This panel closes the front of a vehicle's sheet-metal hull, 356 mm wide, and joins two flat side panels of 1.5 mm steel that end 82 mm behind its front face. With zero at its lower edge and on the middle line, the side panels' upper edge is at 199.9 mm. It holds two lamps with M50 threads and 62 mm bezels at (±110, 97), an aerial with an M12 stud at (0, 145), and two M6 rivet nuts for the lid at (±110, 188), which need 9 mm holes. A fender screw, M6, enters each side 99 mm up and 61.6 mm behind the front. It sheds rain and carries only these fittings; 100 a year.

Because the panel carries only fittings, it is 1.5 mm DC01, the same thickness as the sides it is welded to. Laser cutting makes all the front openings in the blank, and four folds give the shape.

Each corner is a bevel, 25 mm wide and 34 mm deep, followed by a return that runs back to 82 mm. The weld to the side panel thus lies on a flat face, away from the folds. The front stays flat to 151 mm from the middle, and the lamp bezels reach 141 mm.

The fender screws pass through slots of 11 × 7.5 mm in the returns, which let the welded hull shift a little to meet its threads. Two 3 mm vent holes lie below each lamp. The panel is powder-coated after welding.

The part in build123d (millimetres):

```python
"""Front panel. z is measured up from the floor, and the panel's lower edge lies at z = 310."""

from math import atan2, cos, degrees, radians, sin
from build123d import *

def toward(at, length, angle):
    """The point that lies length from at, in the direction angle."""
    return at[0] + length * cos(radians(angle)), at[1] + length * sin(radians(angle))


def heading(a, b):
    return degrees(atan2(b[1] - a[1], b[0] - a[0]))


SIDES = (-1, 1)  # left, right
SHEET = 1.5  # hull, lid, deck floor
RIVET_NUT_HOLE = 9
WIDE_HOLE = 7.5
DECK_Z = 515
HULL_X = 178
HULL_FRONT = 1195
BEVEL_X, BEVEL_Y, RETURN = 25, 34, 82
NOSE_RISE = (900, 310)  # the lower edge rises from this y to this height
GASKET_GAP = 3.6
LID_Z = DECK_Z - SHEET
TOP = LID_Z - GASKET_GAP
LID_SCREW_Z = 498
LID_SCREW_X = 110
LAMP_X = 110
LAMP_Z = 407
LAMP_THREAD = 50
VENT_Z, VENT_PITCH, VENT_D = 363, 16, 3
AERIAL_Z = 455
AERIAL_THREAD = 12
FENDER_TAIL = (62, 313)
FENDER_RIDGE = (571, 493)
FENDER_NOSE = (1156, 393)
FENDER_SCREW_UP = 12
FENDER_SCREW_PITCH = 117
ROOFS = [(FENDER_TAIL, 1, 12, 450), (FENDER_NOSE, -1, 25, 420)]  # free end, way to the ridge, first screw, length of the lip
FENDER_SCREWS = [toward(toward(tip, first + k * FENDER_SCREW_PITCH, heading(tip, FENDER_RIDGE)), FENDER_SCREW_UP, heading(tip, FENDER_RIDGE) + 90 * way)
                 for tip, way, first, _ in ROOFS for k in range(4)]
HULL_SLOT = 11


def outline(*corners):
    """A polygon through (x, y) or (x, y, corner radius)."""
    points = [c[:2] for c in corners]
    clockwise = sum(a[0] * b[1] - b[0] * a[1] for a, b in zip(points, points[1:] + points[:1])) < 0
    with BuildSketch() as s:
        Polygon(*(points[::-1] if clockwise else points), align=None)
        for x, y, radius in (c for c in corners if len(c) == 3):
            fillet(s.vertices().sort_by_distance((x, y, 0))[0], radius)
    return s.sketch


def folded(path, thickness, radius):
    """The section of a sheet folded along the middle line path, with that inside radius."""
    ways = [heading(a, b) for a, b in zip(path, path[1:])]
    skins = []
    for side in (1, -1):
        skin = [toward(path[0], side * thickness / 2, ways[0] + 90)]
        for point, before, after in zip(path[1:], ways, ways[1:]):
            turn = (after - before + 180) % 360 - 180
            corner = toward(point, side * thickness / 2 / cos(radians(turn / 2)), before + turn / 2 + 90)
            skin.append((*corner, radius if turn * side > 0 else radius + thickness))
        skins.append(skin + [toward(path[-1], side * thickness / 2, ways[-1] + 90)])
    return outline(*skins[0], *skins[1][::-1])


def hull_end(bottom, fender_screw):
    """An end panel with its bevels and returns; its outer face is y = 0."""
    x, middle = HULL_X - SHEET / 2, SHEET / 2
    half = [(HULL_X - BEVEL_X - 0.4, middle), (x, BEVEL_Y + 0.2), (x, RETURN)]
    with BuildPart() as p:
        extrude(Plane.XY.offset(bottom) * folded([(-u, v) for u, v in half[::-1]] + half, SHEET, SHEET), TOP - bottom)
        with BuildSketch(Plane.XZ):
            for side in SIDES:
                with Locations((side * LAMP_X, LAMP_Z)):
                    Circle(LAMP_THREAD / 2 + 0.25)
                with Locations((side * LID_SCREW_X, LID_SCREW_Z)):
                    Circle(RIVET_NUT_HOLE / 2)
                with Locations((side * LAMP_X, VENT_Z)), GridLocations(VENT_PITCH, 0, 2, 1):
                    Circle(VENT_D / 2)
        extrude(amount=-SHEET, mode=Mode.SUBTRACT)
        with BuildSketch(Plane.YZ):
            with Locations(fender_screw):
                SlotOverall(HULL_SLOT, WIDE_HOLE)
        extrude(amount=HULL_X, both=True, mode=Mode.SUBTRACT)
    return p.part


with BuildPart() as p:
    add(hull_end(NOSE_RISE[1], (HULL_FRONT - FENDER_SCREWS[4][0], FENDER_SCREWS[4][1])))
    with BuildSketch(Plane.XZ), Locations((0, AERIAL_Z)):
        Circle(AERIAL_THREAD / 2 + 0.15)
    extrude(amount=-SHEET, mode=Mode.SUBTRACT)

result = p.part
```
